- Carries torque from a reducer inside a sealed fin actuator to a crank outside it. Distances run outward from the reducer's output face.
- Reducer: 20 mm centring bore, eight M8 threads on a 42 mm circle.
- Roller bearing, 25 mm bore, from 17 to 29 mm. Nothing else may hold its inner ring, which is pressed on from the crank's end.
- Two lip seals for a 25 mm shaft, from 32 to 46 mm.
- Crank, 25 mm bore with an 8 mm key, from 48 to 70 mm.
- A 6 mm encoder rod runs back through the reducer from the shaft's centre.
- Torque: 87 Nm rated, 150 Nm peak. The link pulls sideways with up to 4.3 kN at 76 mm.
- Two in three have sea water at 7.5 bar outside the seals; the third works in a dry hull.
- 18 a year.

The sideways pull governs. At the bearing's middle it bends the shaft with 4.3 kN × 53 mm = 228 Nm, or 149 MPa at 25 mm diameter. With 150 Nm of torsion the combined stress is about 171 MPa. Type 316 yields near 205 MPa, so the peak has little margin; I accept that for its resistance to sea water.

The shaft is turned in two chuckings, with a 58 mm flange, 8 mm thick, for the eight screws. Behind the bearing the neck is 28.5 mm, which just clears their heads. The bearing seat is ground to 25.025 mm, so the fit alone holds the ring. Beyond it the shaft drops to 24.97 mm, and the ring slides freely up to its seat.

The keyway starts 1.5 mm beyond the seals, so the lips never run on it. A taper to 22.5 mm at the end leads them on. On their way they cross the keyway, whose edges can cut them, so a thin sleeve must cover it while the seals are fitted. A reamed 6 mm hole in the back takes the encoder rod.

The model, in CadQuery:

```python
"""Output shaft. z runs outward from the actuator's mounting face; the reducer's output face lies at z = -39."""

import cadquery as cq

EDGE = 0.5  # lead-in chamfer of turned pieces
CRANK_T = 22
CRANK_Z = 9
OUTPUT_D = 25
ACT_FRONT = -12
OUTPUT_PCD = 42
OUTPUT_BOLTS = 8
OUTPUT_Z = -39
SPIGOT_L = 10
CLEAR = {8: 9}
KEYS = {25: (8, 7, 4)}

SLIP = 0.03  # the spigot and the crank's seat lie this much under size
OUTPUT_BEARING = (25, 47, 12)
COVER_BACK = ACT_FRONT - SPIGOT_L
OUTPUT_BEARING_ZS = (COVER_BACK, COVER_BACK + OUTPUT_BEARING[2])
OUTPUT_FLANGE_T = 8
ENCODER_ROD_SEAT = 15
OUTPUT_SEAT_D = OUTPUT_D + 0.025  # n6, ground: only its fit holds the roller bearing's inner ring
OUTPUT_TAPER = [(OUTPUT_D / 2 - SLIP / 2, CRANK_Z + CRANK_T + 6.5), (22.5 / 2, CRANK_Z + CRANK_T + 10)]  # leads the seals' lips on, DIN 3760

spigot = (
    cq.Workplane("XY", origin=(0, 0, OUTPUT_Z - 4))
    .circle((20 - SLIP) / 2)
    .extrude(4)
    .edges("<Z")
    .chamfer(EDGE)
)

flange = (
    cq.Workplane("XY", origin=(0, 0, OUTPUT_Z))
    .circle(58 / 2)
    .extrude(OUTPUT_FLANGE_T)
    .edges("%CIRCLE")
    .chamfer(EDGE)
    .faces(">Z")
    .workplane()
    .polarArray(OUTPUT_PCD / 2, 180 / OUTPUT_BOLTS, 360, OUTPUT_BOLTS)
    .hole(CLEAR[8])
)

shoulder = (
    cq.Workplane("XY", origin=(0, 0, OUTPUT_Z + OUTPUT_FLANGE_T))
    .circle(28.5 / 2)
    .extrude(OUTPUT_BEARING_ZS[0] - OUTPUT_Z - OUTPUT_FLANGE_T)
    .edges(">Z")
    .chamfer(EDGE)
)

# Bearing seat, crank seat and taper
journal = (
    cq.Workplane("XZ")
    .polyline([
        (0, OUTPUT_BEARING_ZS[0]),
        (OUTPUT_SEAT_D / 2, OUTPUT_BEARING_ZS[0]),
        (OUTPUT_SEAT_D / 2, OUTPUT_BEARING_ZS[1]),
        (OUTPUT_TAPER[0][0], OUTPUT_BEARING_ZS[1] + 1),
        *OUTPUT_TAPER,
        (0, OUTPUT_TAPER[1][1]),
    ])
    .close()
    .revolve(360, (0, 0), (0, 1))
    .edges(">Z")
    .chamfer(EDGE)
)

# Round-ended keyway on the +x side
key_width, _, key_depth = KEYS[OUTPUT_D]
keyway = (
    cq.Workplane(cq.Plane(origin=(OUTPUT_D / 2 - key_depth, 0, CRANK_Z + 13.5), xDir=(0, 0, 1), normal=(1, 0, 0)))
    .slot2D(28, key_width)
    .extrude(OUTPUT_D)
)

result = (
    flange
    .union(spigot)
    .union(shoulder)
    .union(journal)
    .cut(keyway)
    .faces("<Z")
    .workplane(origin=(0, 0, OUTPUT_Z - 4))
    .hole(6, ENCODER_ROD_SEAT + 1)
)
```
